The deck is the lowest plate of a bolted-down display figure, hidden in a foam rock. Positions are from its centre, x to the rear.

- Two rails, 40 mm wide and 640 long, are welded on top at y = ±85.
- Two 20 mm sleeves for M10 floor bolts are welded in at x = -76, y = ±40.
- Four rubber feet, 40 mm across with M8 x 10 studs, go as far apart as the room allows.
- At x = -200 a 26 mm cable bush is fitted from below into the plate above.
- A panel socket with a 24 mm flange sits at x = 320, y = -40, just above the deck. It is also fitted from below.
- The rock's half width is 150 mm near the middle and 165 mm at x = ±160 to ±260; its half length is about 355 mm. Leave 12 mm all round for foam and play.
- Load: a roll moment of 122 N m. Weight down here is welcome.
- Damp air; 40 a year.

The feet set the outline. Their centres go to x = ±230, y = ±132, which brings their rims level with the deck's 304 mm width. The plate is 660 mm long and narrows to 276 mm in the middle, where the rock does.

It is laser-cut from 12 mm S235, so the M8 studs get their full 10 mm of thread, and it weighs about 17 kg. If the nearer floor bolt held the roll moment alone, it would pull with 122 N m / 92 mm = 1.3 kN, 45 mm from a rail's middle. Over 100 mm of plate width that is about 24 MPa.

A 70 mm hole under the front post lets a hand in with the cable bush. A notch 70 mm deep and 46 wide in the rear edge lets the socket in from below. The sleeve holes are 20.4 mm, an easy fit for welding. After tapping and welding the plate is painted.

CAD program (FreeCAD, mm):

```python
"""Deck."""

import FreeCAD as App
import Part
from FreeCAD import Vector

POST_PITCH = 400
FOOT, FOOT_AT = (40, 36, 10, 8, 10), (230, 132)  # rubber foot: top, sole, height, thread, stud; x, y
ANCHOR_TUBE, ANCHOR_AT = (20, 3), (-76, 40)  # across, wall; x, y
DECK, DECK_T, DECK_CORNER = [(90, 138), (160, 152), (255, 152), (330, 112)], 12, 12  # a quarter of the outline
HAND_HOLE, SOCKET_NOTCH = 70, (70, 46)  # under the front post; under the socket and ahead of it: long, wide
SOCKET_Y = -40
RING_PLAY = 0.4
SIDES = (-1, 1)  # the figure's left and right
POST_XS = (-POST_PITCH / 2, POST_PITCH / 2)


def corners(at):
    return [Vector(end * at[0], side * at[1], 0) for end in SIDES for side in SIDES]


ANCHORS = [Vector(ANCHOR_AT[0], side * ANCHOR_AT[1], 0) for side in SIDES]


def deck_plan():
    half = [*((-x, y) for x, y in reversed(DECK)), *DECK]
    points = [Vector(x, -y, 0) for x, y in half] + [Vector(x, y, 0) for x, y in reversed(half)]
    return Part.Face(Part.makePolygon(points + points[:1]))


def round_corners(plate):
    upright = [e for e in plate.Edges if e.BoundBox.ZLength > DECK_T / 2]
    return plate.makeFillet(DECK_CORNER, upright)


deck = round_corners(deck_plan().extrude(Vector(0, 0, DECK_T)))

notch_corner = Vector(DECK[-1][0] - SOCKET_NOTCH[0], SOCKET_Y - SOCKET_NOTCH[1] / 2, 0)
cuts = [
    Part.makeCylinder(HAND_HOLE / 2, DECK_T, Vector(POST_XS[0], 0, 0)),
    round_corners(Part.makeBox(2 * SOCKET_NOTCH[0], SOCKET_NOTCH[1], DECK_T, notch_corner)),
]
cuts += [Part.makeCylinder(FOOT[3] / 2, DECK_T, at) for at in corners(FOOT_AT)]  # M8
cuts += [Part.makeCylinder((ANCHOR_TUBE[0] + RING_PLAY) / 2, DECK_T, at) for at in ANCHORS]

result = deck.cut(cuts)
Part.show(result)
```
